A UAV's steered nose leg turns in two bearings, each in a housing on the front of a 9 mm plywood frame. One housing design serves both places, the lower one upside down. That makes 60 a year.

Datum: the leg's axis, which runs parallel to the frame, 24 mm ahead of its face. The bearing is a 6804: 20 mm bore, 32 mm outside, 7 mm wide. The leg's tube is 22 mm across below the lower bearing, and 20 mm from there up. A steering lever turns 1 mm beyond the upper bearing's outer face, so nothing may stand out past that face. The steering servo sits on the same face, beside the upper housing: its bracket begins 26.5 mm from the leg's axis, and its lead passes 26 mm below the upper bearing's outer face. So stay within 50 mm of width, centred on the axis, and 25 mm of height.

Side loads at the wheel put up to 0.9 kN across the bearing. A landing pushes 650 N along the axis, into the housing. Both arrive 24 mm from the frame. The bay can get damp.

Plywood can't hold a bearing true, so each housing is a solid block of 6061, milled, bored and anodised. Its back is flat and 50 mm wide, to spread the load on the wood. The front is rounded off round the bearing, with at least 5 mm of wall.

The seat is 7 mm deep, so the bearing ends flush and the lever passes. It is 0.01 mm under 32 mm, for a light press. Behind it the bore narrows to 29 mm. That leaves a 1.5 mm shoulder under the outer ring, which takes the landing's push, and plenty of room round the tube.

The block is 24 mm high, so that screws can stand apart: four M5 threads, 11 mm deep, 36 mm apart across and 14 mm along. The 650 N at 24 mm tips it with 15.6 N m. Over 14 mm and two screws that is about 0.56 kN each. The 0.9 kN sideways adds some 0.3 kN over the 36 mm, and the sum is still light for M5 in aluminium.

The model, in FreeCAD:

```python
"""Pillow block. Seat for a bearing 6804."""

import FreeCAD as App
import Part
from FreeCAD import Vector

PILLOW = 24
PILLOW_SCREW_X = 18
GEAR_FRAME_Y = 24
PILLOW_SCREW_Z = (5, PILLOW - 5)
PILLOW_BORE = 29
BEARING_PRESS = 0.01  # seats are so much under the outer rings
Y = Vector(0, 1, 0)


def both_sides(corners):
    """Corners at +u, followed by their mirror images."""
    return corners + [(-u, v) for u, v in corners[::-1]]


def round_corners(shape, y, radius):
    """Round the upright edges at y."""
    edges = [e for e in shape.Edges
             if e.BoundBox.ZLength > PILLOW / 2 and abs(e.CenterOfMass.y - y) < 1e-3]
    return shape.makeFillet(radius, edges)


def holes(places, d, depth, rise=1.0):
    """Round cutters along Y, from rise outside each place to depth inside it."""
    return [Part.makeCylinder(d / 2, depth + rise, at - Y * depth, Y) for at in places]


PILLOW_SEAT = (32 - BEARING_PRESS) / 2
PILLOW_PLAN = both_sides([(21, -21), (25, GEAR_FRAME_Y)])
PILLOW_SCREWS = [Vector(s * PILLOW_SCREW_X, GEAR_FRAME_Y, z) for s in (1, -1) for z in PILLOW_SCREW_Z]

points = [Vector(x, y, 0) for x, y in PILLOW_PLAN]
block = Part.Face(Part.makePolygon(points + points[:1])).extrude(Vector(0, 0, PILLOW))
block = round_corners(block, -21, 19)
block = round_corners(block, GEAR_FRAME_Y, 1)

block = block.cut(Part.makeCylinder(PILLOW_BORE / 2, PILLOW + 2, Vector(0, 0, -1)))
block = block.cut(Part.makeCylinder(PILLOW_SEAT, 6.5, Vector(0, 0, PILLOW - 7)))
block = block.cut(Part.makeCone(PILLOW_SEAT, 16.5, 0.5, Vector(0, 0, PILLOW - 0.5)))
for hole in holes(PILLOW_SCREWS, 5, 11):
    block = block.cut(hole)

result = block.removeSplitter()
Part.show(result)
```
